The piston joins a ball nut to a hollow rod and guides both in a 38 mm barrel, with 10.15 kN either way and 19 N·m at the peak. It has 106 mm of travel between stop faces 185 mm apart. From its rear face, the nut, 28 x 45 mm, starts at 7 mm behind an M30 x 1 lock ring; the nut has a 4 x 20 mm key at mid-length and a grease groove at 45 mm. The rod's M22 x 1 thread starts at 60.5 mm and its 25 mm shoulder seats at 74.5 mm. Two guide blocks, 8 mm wide and 51.7 mm long, run in opposite barrel grooves and are centred at 43.5 mm, their soles 15.5 mm off the axis; an M2.5 x 8 screw at 55.5 mm holds each to the piston. A ring magnet, 37 x 32 x 7 mm, is centred at 13 mm, and two guide bands are 6 mm wide with a 35 mm bore. Make 500 a year.

Stop faces and travel set the length: 185 - 106 = 79 mm. The part moves with the load, so it is light 6061-T6. Outside, grooves, nut seat and the lock ring's thread are turned in one chucking. The rod's thread and seat open to the front, so they are turned in a second, with the outside clocked true within 0.02 mm, which keeps nut and rod in line.

In a push the rod's seat, less the rod's edge chamfer, bears 10,150 / 85 = 119 MPa, and the nut's shoulder at 52 mm bears 10,150 / 173 = 59 MPa. In a pull the lock ring takes over, and the thinnest ring of metal, under the magnet's groove, bears 10,150 / 188 = 54 MPa.

The body is 37.5 mm across, so only the bands near its two ends touch the bore. Two milled pockets hold the guide blocks. The nut's key drops through a window in the floor of one pocket and is trapped by the block above it. Three 3 mm holes at 45 mm link the nut's grease groove with the barrel side and both blocks.

CAD program (build123d, mm):

```python
"""Piston."""

from collections import namedtuple
from itertools import accumulate
from build123d import *

CAP_H, REAR_T, CASE_L, FRONT_T = 39, 6, 52, 7
INPUT_L, RING_L, OUTPUT_L = 40, 20.5, 19.5
PLATE_T, HOUSING_L, BLOCK_L, BARREL_L, FLANGE_T, BOSS_H = 16, 58, 28, 204, 15, 8
(Z_REAR, Z_CASE, Z_FRONT, Z_INPUT, Z_RING, Z_OUTPUT, Z_PLATE, Z_HOUSING, Z_BLOCK, Z_BARREL, Z_FLANGE, Z_FACE, Z_BOSS) = accumulate(
    [CAP_H, REAR_T, CASE_L, FRONT_T, INPUT_L, RING_L, OUTPUT_L, PLATE_T, HOUSING_L, BLOCK_L, BARREL_L, FLANGE_T, BOSS_H])
STROKE, OVERRUN = 100, 3  # working travel, and the spare travel to each stop ring
HOME, TRAVEL = OVERRUN, STROKE + 2 * OVERRUN
LEAD_IN, EDGE = 0.5, 0.3  # chamfers at seats and spigots; at small bores and free edges
AIR = 0.5  # a recess is this much deeper than its spigot
Key = namedtuple("Key", "width length sunk hub")
KEY_4 = Key(4, 20, 2.5, 1.8)
UP = (0, 0, 1)
RIGHT = (1, 0, 0)
BACK = (0, 1, 0)
FRONT = (0, -1, 0)
Turning = namedtuple("Turning", "outside inside grooves", defaults=[(), ()])
BORE = 38
BARREL_SPIGOT_H = 7
STOP_T = 6
STOP_SUNK = 3.5
STOP_FACE = BARREL_SPIGOT_H - STOP_SUNK + STOP_T
LOCK_PITCH = 1
LOCK_RUN_OUT = 1.6 * LOCK_PITCH
ROD_D = 25
SWITCH_AT = 24.5
SWITCH_SHIFT = 1
NUT_D = 28
NUT_L = 45
NUT_OIL_AT = 38
OIL_D = 3
LOCK_RING_D = 30
LOCK_RING_L = 7
PISTON_D, PISTON_L, PISTON_ROOM_D, PISTON_ROOM_L = BORE - 0.5, BARREL_L - 2 * STOP_FACE - TRAVEL, 23, 7
BAND_ROOT = 35
BAND_W = 6
BAND_FROM_END = 2
RING_MAGNET_BORE = 32
RING_MAGNET_T = 7
GUIDE_W, GUIDE_L, GUIDE_H, GUIDE_R, GUIDE_FLOOR, GUIDE_AT = 8, 52, 5.6, 3, 15.5, 43.5  # two greased blocks: their flanks bear 1.5 MPa at rated thrust
ROD_L = 157
ROD_THREAD_D = 22
ROD_THREAD_L = 14
Z_PISTON, Z_ROD = Z_BARREL + STOP_FACE, Z_BOSS - ROD_L
NUT_SUNK = LOCK_RING_L
NUT_SEAT, ROD_SEAT, LOCK_THREAD_TO = NUT_SUNK + NUT_L, Z_ROD + ROD_THREAD_L - Z_PISTON, NUT_SUNK + AIR - LOCK_RUN_OUT
NUT_KEY_AT, OIL_AT, GUIDE_SCREW_AT = NUT_SUNK + NUT_L / 2, NUT_SUNK + NUT_OIL_AT, NUT_SEAT + PISTON_ROOM_L / 2
BANDS_AT = BAND_FROM_END, PISTON_L - BAND_FROM_END - BAND_W
RING_MAGNET_AT = Z_BARREL + SWITCH_AT + SWITCH_SHIFT - RING_MAGNET_T / 2 - Z_PISTON - HOME
PISTON = Turning(
    [(PISTON_D, 0, LEAD_IN), (PISTON_D, PISTON_L, LEAD_IN)],
    [(LOCK_RING_D, 0, EDGE), (LOCK_RING_D, LOCK_THREAD_TO), (LOCK_RING_D - LOCK_PITCH, LOCK_THREAD_TO), (LOCK_RING_D - LOCK_PITCH, NUT_SUNK + AIR), (NUT_D, NUT_SUNK + AIR, EDGE),
     (NUT_D, NUT_SEAT), (PISTON_ROOM_D, NUT_SEAT), (PISTON_ROOM_D, NUT_SEAT + PISTON_ROOM_L), (ROD_THREAD_D, NUT_SEAT + PISTON_ROOM_L), (ROD_THREAD_D, ROD_SEAT),
     (ROD_D, ROD_SEAT), (ROD_D, PISTON_L, LEAD_IN)],
    [*((BAND_ROOT, PISTON_D, z, z + BAND_W) for z in BANDS_AT), (RING_MAGNET_BORE, PISTON_D, RING_MAGNET_AT, RING_MAGNET_AT + RING_MAGNET_T)])


def half_section(turning):
    """The half section of a turned shape, in the XZ plane."""
    inside = turning.inside or [(0, turning.outside[0][1]), (0, turning.outside[-1][1])]
    corners = [(d / 2, z, *more) for d, z, *more in [*turning.outside, *reversed(inside)]]
    with BuildSketch(Plane.XZ) as section:
        with BuildLine():
            for last, corner in zip([corners[-1], *corners], corners):
                RadiusArc(last[:2], corner[:2], -corner[3]) if len(corner) > 3 else Line(last[:2], corner[:2])
        make_face()
        for r, z, size in (corner[:3] for corner in corners if len(corner) > 2 and corner[2]):
            vertex = section.vertices().sort_by_distance((r, z))[0]
            chamfer(vertex, size) if size > 0 else fillet(vertex, -size)
        for root, mouth, start, end in turning.grooves:
            with Locations((mouth / 2, (start + end) / 2)):
                Rectangle(abs(root - mouth), end - start, mode=Mode.SUBTRACT)
    return section.sketch


def side_mouth(x, y, z, way):
    return Plane((x, y, z), x_dir=UP, z_dir=way).location


def keyway_outline(key, d, z):
    """The floor of a closed keyway on the +y side of a shaft."""
    with BuildSketch(Plane((0, d / 2 - key.sunk, z), x_dir=UP, z_dir=BACK)) as floor:
        SlotOverall(key.length, key.width)
    return floor.sketch


def guide_pocket():
    with BuildSketch(Plane((0, GUIDE_FLOOR, GUIDE_AT), x_dir=UP, z_dir=BACK)) as floor:
        RectangleRounded(GUIDE_L, GUIDE_W, GUIDE_R)
    return floor.sketch


def on_guides(y, z):
    """A place on each side of the piston, so far off its axis."""
    return [side_mouth(0, y, z, BACK), side_mouth(0, -y, z, FRONT)]


with BuildPart() as piston:
    revolve(half_section(PISTON), Axis.Z)
    for turn in (0, 180):
        extrude(Rot(Z=turn) * guide_pocket(), GUIDE_H, mode=Mode.SUBTRACT)
    extrude(keyway_outline(KEY_4, NUT_D, NUT_KEY_AT), GUIDE_H, mode=Mode.SUBTRACT)  # the nut's key drops in here, under a guide block
    with Locations(*on_guides(GUIDE_FLOOR, GUIDE_SCREW_AT)):
        Hole(2.5 / 2, GUIDE_FLOOR)
    with Locations(*on_guides(GUIDE_FLOOR, OIL_AT)):
        Hole(OIL_D / 2, GUIDE_FLOOR)
    with Locations(side_mouth(PISTON_D / 2, 0, OIL_AT, RIGHT)):
        Hole(OIL_D / 2, PISTON_D / 2)

result = piston.part
```
